A linkage trough ends against a breaker's mechanism, and this piece passes its 35 kN thrust on through the cabinet's thin back wall to a flat casting behind. From the drive rod's axis, measured across toward the tanks and up, M12 bolts stand at 52 and 185 mm across, 38.5 mm below and 26.5 mm above, and a 48 mm plug at 157 mm across and 11 mm below; the trough's floor has its underside 68.5 mm below, over a 70 x 20 mm thrust bar centred 95 mm across. The rod runs through a fixed collar of 70 mm diameter and is laid in sideways from the front, while a lid, bent to 6 mm inside radius, closes on the edges at -58 and +248 mm across and 61.5 mm above. We build 300 a year, for outdoor use.

The thrust arrives through the bar and leaves through the casting right behind it, so a flat plate is squeezed rather than bent: 35,000 / (70 × 20) = 25 MPa at most. I use 10 mm S235.

The plate is 306 mm wide to fill the lid, and 158 mm high. It reaches 8 mm below the thrust bar, which leaves an edge to weld along.

The rod's opening is 76 mm, 3 mm clear of the collar all round. It runs out through the front edge as a slot, since a closed hole would stop the rod from being laid in sideways. The four bolt holes are 13.5 mm.

Everything lies in one plane, so the laser cuts it complete. It is welded to trough and bar, and galvanised with them.

CAD program (OpenSCAD, mm):

```openscad
// Trough flange, drawn at its y and z in the whole breaker: the drive rod's axis
// lies at y = -1280, z = 2158.5, with the tanks toward +y and z up.

$fn = 96;

CLEARANCE_12 = 13.5;
FRAME_TOP = 2090;
BOX_FRONT = -1340;
BOX_BACK = -1030;
BOX_TOP = 2222;
LID_T = 2;
LID_BEND_R = 6;
TROUGH_FLANGE_T = 10;
THRUST_BAR_T = 20;
THRUST_BOLTS = [for (y = [-1228, -1095], z = [2120, 2185]) [y, z]];
SWING = 44;
ROD_HOLE_AT = [-1280, 2158.5];
ROD_SLOT = 76;
DAMPER_HOLE = 48;
MECHANISM_AT = [1624, -1200, 1930];
MAIN_AT = [-100, 134];
LEVER_Y = 77;
DAMPER_ARM = 90;
DAMPER_Z = MAIN_AT[1] + DAMPER_ARM * sin(90 + SWING / 2);
DAMPER_HOLE_AT = [MECHANISM_AT[1] + LEVER_Y, MECHANISM_AT[2] + DAMPER_Z];

// It fills the lid's section, clear of the bends.
module trough_end_outline(foot) {
    front = BOX_FRONT + LID_T;
    back = BOX_BACK - LID_T;
    top = BOX_TOP - LID_T;
    foot_r = 4;
    top_r = LID_BEND_R + 1;
    hull() {
        for (y = [front + foot_r, back - foot_r])
            translate([y, foot + foot_r]) circle(r = foot_r);
        for (y = [front + top_r, back - top_r])
            translate([y, top - top_r]) circle(r = top_r);
    }
}

module drill(diameter, places) {
    for (place = places)
        translate(place) circle(d = diameter);
}

// The profile is drawn in y and z, and extruded along x.
rotate([90, 0, 90])
linear_extrude(TROUGH_FLANGE_T)
difference() {
    trough_end_outline(FRAME_TOP - THRUST_BAR_T - 8);
    drill(ROD_SLOT, [ROD_HOLE_AT]);
    translate([BOX_FRONT, ROD_HOLE_AT[1] - ROD_SLOT / 2])
        square([ROD_HOLE_AT[0] - BOX_FRONT, ROD_SLOT]);
    drill(DAMPER_HOLE, [DAMPER_HOLE_AT]);
    drill(CLEARANCE_12, THRUST_BOLTS);
}
```
